This is the pedestal of a bench-top robot arm, 1,500 a year, for a cleanroom. Measured from the arm's vertical axis at bench level (x to the rear), it stands on four M12 bolts at ±100, ±100 and two 8 mm dowels at 0, ±100. At 359 mm height it carries a plate with a 150 mm spigot and M8 screws at x -90, y ±31 and at x -35, 46 and 123, y ±76; the motor unit under that plate is up to 150 mm across and hangs 163 mm down.

The rear face, at x 138, takes a connector plate (M4 at y ±78, heights 40, 127, 250, 334), whose fittings pass through the face up to 60 mm to either side of the middle, from 38 to 220 high. Above them a cable bracket is held by M6 screws at height 351, y ±16, and 279, y ±20, with a 50 mm grommet at 322. At bench level the arm tilts the base with up to about 2,400 N m: 411 from weight and lifting, and about 2,000 from the outward pull of load and arm (2,910 N at 0.36 m height and 1,740 N at about 0.55 m) when they swing through the outstretched position with shoulder and elbow turning the same way, at 375° and 600° a second. It twists the base with 395.

The base must be stiff, hollow and open at the rear, so I cast it in A356 in a gravity die round a sand core. The volume pays for the die.

The column is 170 mm wide with 9 mm walls. That leaves 152 mm inside for the motor unit, and outside the M12 washers still clear it by 3 mm. Tilting pulls a bolt with up to about 8.5 kN (2,400 / 0.283, with the arm pointing over a corner), which an M12 holds easily, so stiffness sets the walls. The foot is 261 × 230 mm. Pockets 10 mm deep in its sole avoid thick metal and leave a rim, ribs, and pads at the bolts and dowels to stand on. Spot faces 26 mm across give the washers a flat seat on the drafted top.

Bosses that reach 16 mm below the 10 mm deck hold the M8 threads. The rear window is 124 × 200 mm. Small pads 1 mm high set the connector plate's distance from the face, which leaves room for a gasket.

CAD program (build123d, mm):

```python
"""Base."""

import functools
import math
from build123d import *

PITCH = {3: 0.5, 4: 0.7, 5: 0.8, 6: 1.0, 8: 1.25, 10: 1.5}
TAP_DRILL = {3: 2.5, 4: 3.3, 5: 4.2, 6: 5.0, 8: 6.8, 10: 8.5}
DRILL_POINT, DRILL_PAST = 140, 3  # tap drills run three pitches past the thread
THREAD_DEPTH = {3: 6, 4: 10, 5: 12, 6: 15, 8: 17}  # of blind threads
LEAD_IN = 0.5


def both_sides(*spots):
    return [(x, side * y) for x, y in spots for side in (-1, 1)]


def corners(x, y, about=0):
    return both_sides((about - x, y), (about + x, y))


FOOT_FRONT, FOOT_REAR, FOOT_HALF, FOOT_H, FOOT_CUT = -120, 141, 115, 21, 10
TABLE_BOLTS, TABLE_HOLE, TABLE_SPOT, TABLE_SPOT_Z = corners(100, 100), 16, 26, 18  # M12 bolts on a 200 square, their washers on spot faces
TABLE_DOWELS, TABLE_DOWEL = both_sides((0, 100)), 8
COLUMN_FRONT, COLUMN_REAR, COLUMN_HALF, COLUMN_CUT, COLUMN_H = -100, 138, 85, 42, 359
BASE_WALL, BASE_FLOOR, BASE_DECK, BASE_BOSS = 9, 20, 10, (18, 26)
SOLE_RELIEF, SOLE_RIM, SOLE_RIB, SOLE_PAD, DOWEL_PAD = 10, 10, 8, 32, 20
BASE_DRAFT = 1.5  # on the foot's top and sides
BASE_WINDOW = (124, 36, 236)  # width, sill, lintel
HARNESS_Z = 322
GROMMET = (50, 39, 2)
HUB_D = 150
TOP_SCREWS = both_sides((-90, 31), (-35, 76), (46, 76), (123, 76))
PAD_H = 1
PLATE_PAD = 12
PLATE_SCREWS = [(side * 78, z) for z in (40, 127, 250, 334) for side in (-1, 1)]
BRACKET_BOLTS = both_sides((351, 16), (279, 20))
cached = functools.cache
UP, DOWN = (Align.CENTER, Align.CENTER, Align.MIN), (Align.CENTER, Align.CENTER, Align.MAX)


def slope(degrees):
    return math.tan(math.radians(degrees))


def turned(*profile):
    """A body of revolution about z through (radius, height) corners."""
    with BuildPart() as body:
        with BuildSketch(Plane.XZ):
            Polygon(*profile, align=None)
        revolve(axis=Axis.Z)
    return body.part


def drill_depth(size, depth):
    return depth + DRILL_PAST * PITCH[size]


@cached
def tapped_hole(size, depth=None):
    """A blind thread into -z, with the tap drill's run-out and point."""
    depth = depth or THREAD_DEPTH[size]
    core, end = TAP_DRILL[size] / 2, drill_depth(size, depth)
    return turned((0, 0), (size / 2, 0), (size / 2, -depth), (core, -depth), (core, -end), (0, -end - core / slope(DRILL_POINT / 2)))


def seat(across, depth):
    """A bore into -z with a lead-in."""
    r = across / 2
    return turned((0, 0), (r + LEAD_IN, 0), (r, -LEAD_IN), (r, -depth), (0, -depth))


def at_height(spots, z):
    return [(x, y, z) for x, y in spots]


def outline(points, rounds=()):
    """A polygon; rounds gives (corner, radius) pairs."""
    with BuildSketch() as sketch:
        Polygon(*points, align=None)
        for corner, radius in rounds:
            fillet(sketch.vertices().sort_by_distance((*corner, 0))[0], radius)
    return sketch.sketch


def whole(half):
    """The corners of an outline that is symmetric about x, from those of its +y half."""
    return [(x, -y) for x, y in half if y] + list(reversed(half))


def rounded(points, radius):
    return outline(points, [(p, radius) for p in points])


def lofted(*sections, ruled=True):
    with BuildPart() as body:
        loft(sections, ruled=ruled)
    return body.part


REAR = Plane((COLUMN_REAR, 0, 0), x_dir=(0, 1, 0), z_dir=(1, 0, 0))  # the rear face: y across, z up
FOOT_FALL = 2  # the most that the foot's top falls away from the column


def column_half(inset=0.0, rear=COLUMN_REAR):
    cut = COLUMN_CUT - inset * (2 - math.sqrt(2))
    front, half = COLUMN_FRONT + inset, COLUMN_HALF - inset
    return [(front, half - cut), (front + cut, half), (rear, half)]


def sole_relief(stock):
    """Four pockets under the foot: they leave a rim, two diagonal ribs, and pads at the bolts, the dowels and the middle."""
    hub, pad, rib = SOLE_PAD / 2, TABLE_BOLTS[-1][0] - SOLE_PAD / 2, SOLE_RIB / math.sqrt(2)
    fan, side, dowel = [(hub + rib, hub), (pad + rib, pad)], FOOT_HALF - SOLE_RIM, TABLE_DOWELS[-1][1] - DOWEL_PAD / 2
    ends = {0: [(FOOT_REAR - SOLE_RIM, pad)], 180: [(-FOOT_FRONT - SOLE_RIM, pad)], **dict.fromkeys((90, 270), [(side, pad), (side, DOWEL_PAD / 2), (dowel, DOWEL_PAD / 2)])}
    with BuildPart() as relief:
        for turn, end in ends.items():
            extrude(Pos(0, 0, SOLE_RELIEF) * Rot(0, 0, turn) * rounded(whole(fan + end), 5), amount=SOLE_RELIEF + stock, dir=(0, 0, -1), taper=-3)
    return relief.part


def base_outside(stock=0.0):
    """Column and foot; stock lies on the sole and the top."""
    front, corner, rear = column_half()
    foot = whole([(FOOT_FRONT, FOOT_HALF - FOOT_CUT), (FOOT_FRONT + FOOT_CUT, FOOT_HALF), (FOOT_REAR - FOOT_CUT, FOOT_HALF), (FOOT_REAR, FOOT_HALF - FOOT_CUT)])
    with BuildPart() as base:
        extrude(Plane.XY.offset(FOOT_H) * outline(foot), amount=FOOT_H + stock, dir=(0, 0, -1), taper=BASE_DRAFT)
        with BuildPart(mode=Mode.SUBTRACT):
            with Locations((0, 0, FOOT_H)):
                Box(4 * FOOT_REAR, 4 * FOOT_HALF, FOOT_FALL, align=DOWN)
            add(lofted(*[Plane.XY.offset(FOOT_H - fall) * outline(whole([(corner[0] - out, COLUMN_HALF + out), (FOOT_REAR + out, COLUMN_HALF + out)])) for fall in (0, FOOT_FALL) for out in [fall / slope(BASE_DRAFT)]]), mode=Mode.SUBTRACT)
        extrude(outline(whole([front, corner, rear]), [(p, 3) for p in both_sides(front, corner)]), amount=COLUMN_H + stock, dir=(0, 0, 1))
        with Locations(REAR):
            with Locations(PLATE_SCREWS):
                Cone(PLATE_PAD / 2 + 0.3, PLATE_PAD / 2, PAD_H, align=UP)
        add(sole_relief(stock), mode=Mode.SUBTRACT)
    return base.part


def base_room(reach=10.0):
    """What the sand core leaves: the room, the rear window and the harness hole, reach past the rear face."""
    wide, sill, lintel = BASE_WINDOW
    across, depth = BASE_BOSS
    with BuildPart() as room:
        extrude(Plane.XY.offset(BASE_FLOOR) * rounded(whole(column_half(BASE_WALL, COLUMN_REAR - BASE_WALL)), 9), amount=COLUMN_H - BASE_DECK - BASE_FLOOR, dir=(0, 0, 1))
        fillet(room.edges().group_by(Axis.Z)[0] + room.edges().group_by(Axis.Z)[-1], 5)
        with Locations(at_height(TOP_SCREWS, COLUMN_H)):
            add(turned((0, 0), (across / 2, 0), (across / 2, 3 - depth), (across / 2 - 3, -depth), (0, -depth)), mode=Mode.SUBTRACT)
        with BuildSketch(REAR.offset(-BASE_WALL - 3)):
            with Locations((0, (sill + lintel) / 2)):
                RectangleRounded(wide, lintel - sill, 12)
            with Locations((0, HARNESS_Z)):
                Circle(GROMMET[0] / 2 + 1)
        extrude(amount=BASE_WALL + 3 + reach)
    return room.part


with BuildPart() as base:
    add(base_outside())
    add(base_room(), mode=Mode.SUBTRACT)
    with Locations((0, 0, COLUMN_H)):
        add(seat(HUB_D, BASE_BOSS[1]), mode=Mode.SUBTRACT)
    with Locations(at_height(TOP_SCREWS, COLUMN_H)):
        add(tapped_hole(8), mode=Mode.SUBTRACT)
    with Locations(TABLE_BOLTS):
        Hole(TABLE_HOLE / 2, FOOT_H + 2)
    with Locations(at_height(TABLE_BOLTS, TABLE_SPOT_Z)):
        Cylinder(TABLE_SPOT / 2, FOOT_H, align=UP, mode=Mode.SUBTRACT)
    with Locations(TABLE_DOWELS):
        Hole(TABLE_DOWEL / 2, FOOT_H + 2)
    with Locations([REAR * Pos(y, z, PAD_H) for y, z in PLATE_SCREWS]):
        add(tapped_hole(4), mode=Mode.SUBTRACT)
    with Locations([REAR * Pos(y, z) for z, y in BRACKET_BOLTS]):
        add(tapped_hole(6), mode=Mode.SUBTRACT)

result = base.part
```
